Between a rover's front and rear wheels, a fender hangs on the hull's side. This is its middle length, one for each side. Datum: hull's side face, deck height, middle of the part's length.
- Length 1,118 between the neighbouring sections. Their roof is 260 above the deck and their outer side 353 from the hull.
- M8 threads in the hull: ±500, ±237 and ±263 along, 25 below the deck; ±263 along, 130 below.
- A floor is welded in between outer skirt and inner wall, 135 above the deck. Two braces stand under it at ±250 and reach 141 below the deck.
- A cable grommet, 15 across, sits at the middle, 80 below.
- Tyres of 980, tops 100 above the deck, centres 691 to one end and 809 to the other. They must slide off sideways.
- A door's edge lies 155 below the deck.
- Mud and stones; 40 a year.

A channel of 2 mm DC01, laser cut and folded twice, makes roof, outer skirt and inner wall in one piece.

The skirt hangs to 68 above the deck between the wheels. Towards each end it steps up to 115, which is 15 over the tyres, so a wheel comes off without touching the fender. The nearer wheel sets that cut, and the other end repeats it. The part is therefore the same from both ends, and one drawing serves left and right when it is turned round.

The inner wall overlaps the hull by 45 for the row of bolts. Between the wheels it drops to 145 below the deck, which backs the braces to their foot and still clears the door by 10. Upper bolts sit 13 to each side of a brace and one more sits beside its foot, so its pull goes straight into the hull. A 20 hole clears the grommet.

CAD program (CadQuery, mm):

```python
"""Fender middle, drawn where it stands on the rover: x is across, -y is forward, z is up, from the ground midway between the four wheels.
The brief's datum lies at (360, -59, 880)."""

import cadquery as cq

WHEELBASE = 1500
HULL_X = 360
PANEL_T = 2
FENDER_X, FENDER_Z, SKIRT_Z = (344, 713), 1140, 948
FENDER_Y = (-620, 500, 985)             # the end of the section in front, the seam with the one behind, and that one's end
ARCH_Z, ARCH_HALF = 995, 250            # the skirts are cut out so that the wheels slide off
CLEAR = {3: 3.4, 4: 4.5, 5: 5.5, 6: 6.6, 8: 9, 10: 11, 12: 13.5, 16: 17.5}

FENDER_MID, BRACE_Y, BRACE_Z = (FENDER_Y[0] + PANEL_T + FENDER_Y[1]) / 2, 250, 735        # two braces carry the fender between the wheels
FENDER_BOLTS = [(FENDER_MID + s * y, z) for s in (-1, 1)
                for y, z in ((2 * BRACE_Y, 855), (BRACE_Y - 13, 855), (BRACE_Y + 13, 855), (BRACE_Y + 13, BRACE_Z + 15))]
STOP_LEAD = (379, 1070, 800)
WALL_Z = 835
ARCH = [(WHEELBASE / 2 - ARCH_HALF, SKIRT_Z), (WHEELBASE / 2 - ARCH_HALF + ARCH_Z - SKIRT_Z, ARCH_Z)]       # an arch's slope toward the middle of the rover

front, back = FENDER_Y[0] + PANEL_T, FENDER_Y[1]
inner_r, outer_r = 1.5 * PANEL_T, 2.5 * PANEL_T         # the bends
near, far = HULL_X + outer_r, FENDER_X[1] - outer_r
bend_z = FENDER_Z - outer_r

# the roof with its two bends
roof = (
    cq.Workplane("XZ", origin=(0, back, 0))
    .moveTo(HULL_X, bend_z)
    .radiusArc((near, FENDER_Z), outer_r)
    .lineTo(far, FENDER_Z)
    .radiusArc((FENDER_X[1], bend_z), outer_r)
    .lineTo(FENDER_X[1] - PANEL_T, bend_z)
    .radiusArc((far, FENDER_Z - PANEL_T), -inner_r)
    .lineTo(near, FENDER_Z - PANEL_T)
    .radiusArc((HULL_X + PANEL_T, bend_z), -inner_r)
    .close()
    .extrude(back - front)
)

# the skirt; its lower edge runs from front to back
skirt = [(front, ARCH_Z), *((-y, z) for y, z in ARCH[::-1]), *((2 * FENDER_MID + y, z) for y, z in ARCH), (back, ARCH_Z)]
outside = (
    cq.Workplane("YZ", origin=(FENDER_X[1] - PANEL_T, 0, 0))
    .polyline([(front, bend_z), *skirt, (back, bend_z)])
    .close()
    .extrude(PANEL_T)
)

# the inner wall, with the holes for the bolts and the stop's lead
apron = [(FENDER_MID + y, z) for y, z in ((-BRACE_Y - 80, WALL_Z), (-BRACE_Y - 40, BRACE_Z), (BRACE_Y + 40, BRACE_Z), (BRACE_Y + 80, WALL_Z))]
inside = (
    cq.Workplane("YZ", origin=(HULL_X, 0, 0))
    .polyline([(front, bend_z), (front, WALL_Z), *apron, (back, WALL_Z), (back, bend_z)])
    .close()
    .extrude(PANEL_T)
)
holes = (
    cq.Workplane("YZ", origin=(HULL_X, 0, 0))
    .pushPoints(FENDER_BOLTS)
    .circle(CLEAR[8] / 2)
    .extrude(PANEL_T)
)
lead_hole = (
    cq.Workplane("YZ", origin=(HULL_X, 0, 0))
    .center(FENDER_MID, STOP_LEAD[2])
    .circle(20 / 2)
    .extrude(PANEL_T)
)

result = roof.union(outside).union(inside).cut(holes).cut(lead_hole)
```
